This is the load-carrying body of a miniature carriage that straddles a rail 12 mm wide; 200,000 are needed a year. Depths are from the mounting face, offsets from the middle plane. The table bolts on with four M3 screws on 20 x 20 mm, 3.5 mm of thread, and bears on a side face 13.5 mm out. The rail top is 5 mm deep. Loaded balls of 2.381 mm run 6.25 mm out and 7.5 mm deep, and return unloaded 10.75 mm out at the same depth. At each end a plastic cap turns them round. It is held by M2 screws 7.8 mm out and 3.6 mm deep, which enter 2.7 mm, and by 1.48 mm pegs 11.7 mm out and 2.3 mm deep, 1.2 mm long. Static load is 5.88 kN pressing, lifting or sideways. Room is 41 mm along the rail and 11 mm in depth.

Ball contact calls for hard steel, so I use 100Cr6, hardened through. The section is constant: a cold-drawn U is cut off, faced and drilled, then hardened and ground.

Each raceway is two arcs that touch the ball at 45 degrees, so one row takes force up, down and sideways. Its full-depth part is 24.4 mm long and holds ten balls, each with 2,940 / (10 x 0.707) = 416 N. Another 4 mm at each end falls away by 0.015 mm to load the balls gradually, which makes 32.4 mm in all.

The channel is 12.8 mm wide, 0.4 mm clear of the rail on each side. Return bores of 2.65 mm leave at least 1.3 mm of steel to the outer sides. The top is relieved by 0.3 mm in the middle, so the table rests on two strips. A shallow groove marks the reference side. The M2 holes are tapped 3.8 mm deep, beyond the screw's 2.7 mm. Cones 3 mm wide lead the balls across each joint.

The model, in FreeCAD:

```python
"""Body, drawn upside down: the mounting face lies on z = 0 and z is the depth from it; x runs along the rail."""

import math

import FreeCAD as App
import Part
from FreeCAD import Vector

BALL_D = 2.381  # 3/32 inch
BALL_Y, BALL_Z = 6.25, 7.5
TURN_R, PASSAGE_D = 2.25, 2.65  # turns and return bores
RETURN_Y = BALL_Y + 2 * TURN_R
ARCH_R = 0.54 * BALL_D  # Gothic arch, touching at 45 degrees
ARCH_SHIFT = (ARCH_R - BALL_D / 2) / math.sqrt(2)
RUN_IN_L, RUN_IN = 4, 0.015  # a raceway's ends fall away, so that a ball takes up its load gradually
MOUTH_D = 3  # lead-in on both sides of each joint
BODY_L, BODY_W, BODY_H = 32.4, 27, 10
BODY_CHAMFER, END_CHAMFER = 0.5, 0.2
CHANNEL_W, CHANNEL_Z, CHANNEL_R, CHANNEL_CHAMFER = 12.8, 4.4, 0.5, 0.3
MARK_Z, MARK_W, MARK_DEPTH = 6.4, 0.8, 0.25  # groove that marks the reference side
BAND_W, BAND_DEPTH = 12.4, 0.3  # relief between the mounting strips
DRILL_POINT = 140  # degrees
HOLE_CHAMFER = 0.15  # at the screw and peg holes
MOUNT_GRID, MOUNT_D, MOUNT_PITCH, MOUNT_THREAD = 20, 3, 0.5, 3.5
MOUNT_DEPTH = MOUNT_THREAD + 1.5 * MOUNT_PITCH  # with the tap's lead
MOUNT_DRILL, MOUNT_DRILL_DEPTH = 2.5, 5
SCREW_Y, SCREW_Z = 7.8, 3.6
SCREW_D = 2
SCREW_TAP_DEPTH, SCREW_DRILL, SCREW_DRILL_DEPTH = 3.8, 1.6, 4.45
PEG_Y, PEG_Z = 11.7, 2.3  # two pegs locate each cap on the body
PEG_HOLE = 1.5
PEG_HOLE_DEPTH = 1.6
SIDES = (1, -1)
SCREWS = [(side * SCREW_Y, SCREW_Z) for side in SIDES]
PEGS = [(side * PEG_Y, PEG_Z) for side in SIDES]
RETURNS = [(side * RETURN_Y, BALL_Z) for side in SIDES]
RACES = [(side * BALL_Y, BALL_Z) for side in SIDES]
RACE_STATIONS = [(-BODY_L / 2, RUN_IN), (RUN_IN_L - BODY_L / 2, 0), (BODY_L / 2 - RUN_IN_L, 0), (BODY_L / 2, RUN_IN)]  # x, fall


def drill_point(d):
    return d / 2 / math.tan(math.radians(DRILL_POINT / 2))


def blind_hole(d, depth, start, inward):
    """What a drill takes out from start on."""
    bore = Part.makeCylinder(d / 2, depth, start, inward)
    point = Part.makeCone(d / 2, 0, drill_point(d), start + inward * depth, inward)
    return bore.fuse(point)


def countersink(d, start, inward):
    """A 90 degree cone that opens at start with diameter d."""
    return Part.makeCone(d / 2, 0, d / 2, start, inward)


def arch(x, fall):
    """The section of a raceway: two arcs, each touching the ball at 45 degrees."""
    y = BALL_Y - ARCH_SHIFT + fall
    half_w = math.sqrt(ARCH_R**2 - ARCH_SHIFT**2)
    half_h = ARCH_R - ARCH_SHIFT
    inner = Vector(x, y - half_w, BALL_Z)
    outer = Vector(x, y + half_w, BALL_Z)
    upper = Part.Arc(inner, Vector(x, y, BALL_Z + half_h), outer)
    lower = Part.Arc(outer, Vector(x, y, BALL_Z - half_h), inner)
    return Part.Wire([upper.toShape(), lower.toShape()])


def raceways():
    groove = Part.makeLoft([arch(x, fall) for x, fall in RACE_STATIONS], True, True)
    return [groove, groove.mirror(Vector(0, 0, 0), Vector(0, 1, 0))]


def body_section(x):
    """The U profile without its raceways."""
    w, c = BODY_W / 2, BODY_CHAMFER
    channel = CHANNEL_W / 2
    floor = channel - CHANNEL_R
    wall_z = CHANNEL_Z + CHANNEL_R
    band = BAND_W / 2
    outline = Part.makePolygon([Vector(x, y, z) for y, z in [
        (channel, wall_z),
        (channel, BODY_H - CHANNEL_CHAMFER),
        (channel + CHANNEL_CHAMFER, BODY_H),
        (w - c, BODY_H),
        (w, BODY_H - c),
        (w, c),
        (w - c, 0),
        (band + BAND_DEPTH, 0),
        (band, BAND_DEPTH),
        (-band, BAND_DEPTH),
        (-band - BAND_DEPTH, 0),
        (c - w, 0),
        (-w, c),
        (-w, MARK_Z - MARK_W / 2),
        (MARK_DEPTH - w, MARK_Z - MARK_W / 2 + MARK_DEPTH),
        (MARK_DEPTH - w, MARK_Z + MARK_W / 2 - MARK_DEPTH),
        (-w, MARK_Z + MARK_W / 2),
        (-w, BODY_H - c),
        (c - w, BODY_H),
        (-channel - CHANNEL_CHAMFER, BODY_H),
        (-channel, BODY_H - CHANNEL_CHAMFER),
        (-channel, wall_z),
    ]])
    k = CHANNEL_R / math.sqrt(2)
    left = Part.Arc(Vector(x, -channel, wall_z), Vector(x, -floor - k, wall_z - k), Vector(x, -floor, CHANNEL_Z))
    bottom = Part.LineSegment(Vector(x, -floor, CHANNEL_Z), Vector(x, floor, CHANNEL_Z))
    right = Part.Arc(Vector(x, floor, CHANNEL_Z), Vector(x, floor + k, wall_z - k), Vector(x, channel, wall_z))
    return Part.Face(Part.Wire(outline.Edges + [left.toShape(), bottom.toShape(), right.toShape()]))


body = Part.makeBox(BODY_L, BODY_W, BODY_H, Vector(-BODY_L / 2, -BODY_W / 2, 0))
end_edges = [e for e in body.Edges if abs(e.CenterOfMass.x) > BODY_L / 4]
body = body.makeChamfer(END_CHAMFER, end_edges)
body = body.common(body_section(-BODY_L).extrude(Vector(2 * BODY_L, 0, 0)))

cuts = raceways()
for y, z in RETURNS:
    cuts.append(Part.makeCylinder(PASSAGE_D / 2, BODY_L, Vector(-BODY_L / 2, y, z), Vector(1, 0, 0)))

for end in SIDES:
    x = end * BODY_L / 2
    inward = Vector(-end, 0, 0)
    # The lead-ins where the balls cross between body and cap
    for y, z in RETURNS + RACES:
        cuts.append(countersink(MOUTH_D, Vector(x, y, z), inward))
    for y, z in SCREWS:
        start = Vector(x, y, z)
        cuts.append(blind_hole(SCREW_DRILL, SCREW_DRILL_DEPTH, start, inward))
        cuts.append(Part.makeCylinder(SCREW_D / 2, SCREW_TAP_DEPTH, start, inward))
        cuts.append(countersink(SCREW_D + 2 * HOLE_CHAMFER, start, inward))
    for y, z in PEGS:
        start = Vector(x, y, z)
        cuts.append(blind_hole(PEG_HOLE, PEG_HOLE_DEPTH, start, inward))
        cuts.append(countersink(PEG_HOLE + 2 * HOLE_CHAMFER, start, inward))

up = Vector(0, 0, 1)
for x in (-MOUNT_GRID / 2, MOUNT_GRID / 2):
    for y in (-MOUNT_GRID / 2, MOUNT_GRID / 2):
        start = Vector(x, y, 0)
        cuts.append(blind_hole(MOUNT_DRILL, MOUNT_DRILL_DEPTH, start, up))
        cuts.append(Part.makeCylinder(MOUNT_D / 2, MOUNT_DEPTH, start, up))

for tool in cuts:
    body = body.cut(tool)

result = body
Part.show(result)
```
